A small servo motor drives a robot's wrist by a toothed belt. The motor needs a mount that lets a fitter tension the belt and then lock it. Two are used per robot, 800 a year.

Datum: the motor's axis in its middle position; x toward the driven pulley, y up, in mm.

1. The motor's flange is 40 square and lies below the mounting face. Its pilot, 30 across and 2.5 high, stands above that face.
2. It has two 4.5 holes on a 46 circle, at 45 and 225 degrees. Their screws come from the motor's side.
3. The aluminium arm has M4 threads at (-16, -29), (16, -29) and (30, 12).
4. The motor must move 2.5 each way along x.
5. The mount moves in a recess from x -29 to 41 and y -36 to 24, with corners of radius 5.
6. The belt's lower edge runs at least 12 above the mounting face.
7. Belt pull is up to 45 N at rated torque, three times that at peak.

Motor and mount should slide as one, so the motor is screwed to a plate and the plate is slotted. It is laser cut from 4 mm S235 and zinc plated.

- A 30.3 mm hole locates the motor by its pilot, which stays below the plate's top.
- The two motor screws come from below into M4 threads in the plate, so they need no nuts; 4 mm gives nearly six turns.
- Three slots, 9.5 × 4.5 mm, give the 2.5 mm of travel each way.
- The outline is 63.5 × 58 mm. At full forward travel its end just reaches the recess's wall.

Plate and screw heads together stand 8 mm high, at least 4 mm under the belt. Three M4 screws at a modest 2 kN each hold about 600 N by friction at 0.1, against a peak pull of 135 N.

The model, in CadQuery:

```python
"""Wrist motor plate."""

import cadquery as cq

SERVO_40 = dict(pilot=30, circle=46)
PLATE_SLOTS, PLATE_SHEET = [(-16, -29), (16, -29), (30, 12)], 4

plate = (
    cq.Workplane("XY")
    .box(63.5, 58, PLATE_SHEET, centered=False)
    .translate((-25, -35, 0))
    .edges("|Z")
    .fillet(5)
)

result = (
    plate.faces(">Z")
    .workplane(origin=(0, 0, 0))
    .hole(SERVO_40["pilot"] + 0.3)
    .polarArray(SERVO_40["circle"] / 2, 45, 360, 2)
    .hole(4)
    .pushPoints(PLATE_SLOTS)
    .slot2D(9.5, 4.5)
    .cutThruAll()
)
```
